- Top plate of a lift carriage, from which the carriage hangs on two chains.
- Datum: centre of the mast, a 90 mm square tube with 10 mm corners that passes through. The carriage may shift 2 mm and lean 1 degree on it.
- Chain anchors, M16, at x = ±72, y = −51.8: 1.6 kN each, 4 kN at peak. They are screwed up or down to level the load.
- Returning chains, 27 (x) by 17 (y), pass at x = ±72, y = 51.8.
- Two M12 hanging rods at (24, −123) and (−24, 123), 0.8 kN each.
- Side walls at x = ±90: M8 bolts at y = −126, 0, 126.
- Covers at y = ±148: M5 screws at x = ±75.
- Four lugs for the guide rollers, 36 × 10, are welded to the underside, one beside each face of the mast.
- At the top of the lift's stroke a 40 mm buffer meets the upper face at (62, 116), which must stay solid there.
- 240 a year.

Anchors, rods, walls and covers all fasten to this one plate, so its threads set the thickness. At 15 mm an M16 anchor gets 7.5 turns, and an M8 hole drilled into the edge keeps 3.5 mm of steel on each side. Because the anchors thread into the plate itself, half a turn levels the load by 1 mm.

At the peak two anchors pull 8 kN, which six M8 edge bolts pass to the walls: 1.3 kN each on average.

The mast's opening is 100 square with 16 mm corners, so there is 5 mm a side for the shift and the lean. The returning chains run through notches open to the plate's edges, with 4.5 and 6.5 mm round them. The plate is 180 × 296, S235, laser-cut. The edge holes are drilled and tapped in a jig.

The part in FreeCAD (millimetres):

```python
"""Carriage head. An upper carriage's top. Two chain anchors are screwed into it, on the front strands' line."""

import math
import FreeCAD as App
import Part
from FreeCAD import Vector

MAST_W = 90
PITCH = 19.05
TEETH = 17
CHAIN_H = 17
CHAIN_W = 27
PITCH_R = PITCH / 2 / math.sin(math.pi / TEETH)
CHAIN_X = 72
CHAIN_WAY = (CHAIN_W + 9, CHAIN_H + 13)
CAR_W = 200
CAR_D = 296
SIDE_T = 10
END_T = 15
EDGE_BOLT_Y = (-126, 0, 126)
COVER_SCREW_X = 75
MAST_WAY, MAST_WAY_R = MAST_W + 10, 16                     # the end plates clear the mast while a carriage leans through its float
HANGER_AT = (24, 123)
X, Y, Z = Vector(1, 0, 0), Vector(0, 1, 0), Vector(0, 0, 1)
BOTH = (-1, 1)


def holes(d, points, way=Z, start=-1, length=40):
    """Holes along way; a point gives the two other coordinates, in the order x, y, z."""
    k = [abs(v) for v in way].index(1)
    return [Part.makeCylinder(d / 2, length, Vector(*p[:k], start, *p[k:]), way) for p in points]


def slab(w, h, r, z0, z1, at=(0, 0)):
    """A rectangle with rounded corners, from z0 to z1."""
    box = Part.makeBox(w, h, z1 - z0, Vector(at[0] - w / 2, at[1] - h / 2, z0))
    if not r:
        return box
    corners = [e for e in box.Edges if abs(e.Vertexes[0].Z - e.Vertexes[1].Z) > 1e-6]
    return box.makeFillet(r, corners)


HANGERS = [(HANGER_AT[0], -HANGER_AT[1]), (-HANGER_AT[0], HANGER_AT[1])]
CAR_IN = CAR_W / 2 - SIDE_T
ANCHORS = [(k * CHAIN_X, -PITCH_R) for k in BOTH]


def end_plate(strands):
    """strands: the sides, front -1 and rear 1, on which the chains pass through it."""
    plate = slab(2 * CAR_IN, CAR_D, 0, 0, END_T)
    cuts = [slab(MAST_WAY, MAST_WAY, MAST_WAY_R, 0, END_T)]
    for at in [(k * CAR_IN, s * PITCH_R) for k in BOTH for s in strands]:
        cuts.append(slab(2 * (CAR_IN - CHAIN_X) + CHAIN_WAY[0], CHAIN_WAY[1], 10, 0, END_T, at=at))
    for k in BOTH:
        cuts += holes(8, [(y, END_T / 2) for y in EDGE_BOLT_Y], X * -k, k * CAR_IN, 16)
        cuts += holes(5, [(j * COVER_SCREW_X, END_T / 2) for j in BOTH], Y * -k, k * CAR_D / 2, 12)
    return plate.cut(cuts)


part = end_plate([1])
part = part.cut(holes(16, ANCHORS) + holes(12, HANGERS))

result = part
Part.show(result)
```
